A drone's camera yoke swings sideways on one short axle, which is fixed in the yoke and turns in a hanger. Fifty a year.

Measure along the axle from the rear yoke plate's inner face. The front plate's inner face is at 22 mm. Both plates are 2 mm thick with a reamed 5 mm hole, and an M3 x 6 screw with a 0.5 mm washer holds each plate to the axle's end. Two 5 x 11 x 5 bearings sit at 2 to 7 and 11.5 to 16.5; their inner rings are 6.9 mm outside. A loose sleeve and a wave spring fill the rest up to the front plate and press the front inner ring rearward with 30 N.

The axle enters the rear bearing from behind, and the front bearing is then pushed on from the front. A 3 g landing loads each plate with 24 N.

The axle locates both plates and both bearings, so every diameter has to run true to the others. I turn it from 303 stainless, which cuts cleanly at this size and needs no coating on its fits.

A collar 6.8 mm in diameter and 2 mm long separates the rear plate from the rear bearing. It stays within the 6.9 mm inner ring, so it can't rub on the shield, and it takes the spring's 30 N.

The journal is 5 mm up to 17 mm. From 18 mm on it is 4.98 mm, so the front bearing slides over that length freely and the plate's hole still centres it. The rear spigot is 1.8 mm long in a 2 mm plate, so its screw clamps the plate to the collar. The front end finishes flush.

Each end has an M3 thread 7 mm deep. Even on that hollow section, 24 N at 9 mm gives only 20 MPa.

CAD program (build123d, mm):

```python
"""Roll axle. Both ends are piloted in the yoke plates; z = 0 is the collar's face on the rear one."""

from build123d import *

M3 = 3
M3_CORE = 2.5
M3_RUNOUT = 1.5
PLATE = 2
SLIP = 0.02
YOKE_GAP = 22
HANGER_SEAT = 13
HANGER_FRONT = -4
AXLE_D, JOURNAL_D, AXLE_THREAD, AXLE_SPIGOT = 6.8, 5, 7, 1.8
DOWN = (Align.CENTER, Align.CENTER, Align.MAX)
FLIP = Rot(180, 0, 0)


def drill(d, depth, *places):
    """Holes into the work, against each place's z."""
    with Locations(*places):
        Cylinder(d / 2, depth, align=DOWN, mode=Mode.SUBTRACT)


def tap(depth, *places):
    """Blind M3 threads, drilled three pitches deeper."""
    drill(M3, depth, *places)
    drill(M3_CORE, depth + M3_RUNOUT, *places)


def section(profile):
    """The half section of a turned piece, from (diameter, z)."""
    with BuildSketch(Plane.XZ, mode=Mode.PRIVATE) as s:
        with BuildLine():
            Polyline(*[(d / 2, z) for d, z in profile], close=True)
        make_face()
    return s.sketch


ROLL_COLLAR = YOKE_GAP / 2 - HANGER_FRONT - HANGER_SEAT
SPIGOT_D = JOURNAL_D - SLIP
ROLL_AXLE_END = YOKE_GAP + PLATE
ROLL_AXLE = [(0, -AXLE_SPIGOT), (SPIGOT_D - 0.6, -AXLE_SPIGOT), (SPIGOT_D, 0.3 - AXLE_SPIGOT), (SPIGOT_D, 0), (AXLE_D, 0), (AXLE_D, ROLL_COLLAR), (JOURNAL_D, ROLL_COLLAR),
             (JOURNAL_D, YOKE_GAP - 5), (SPIGOT_D, YOKE_GAP - 4), (SPIGOT_D, ROLL_AXLE_END - 0.3), (SPIGOT_D - 0.6, ROLL_AXLE_END), (0, ROLL_AXLE_END)]

with BuildPart() as p:
    revolve(section(ROLL_AXLE), Axis.Z)
    tap(AXLE_THREAD, Pos(0, 0, ROLL_AXLE_END), Pos(0, 0, -AXLE_SPIGOT) * FLIP)

result = p.part
```
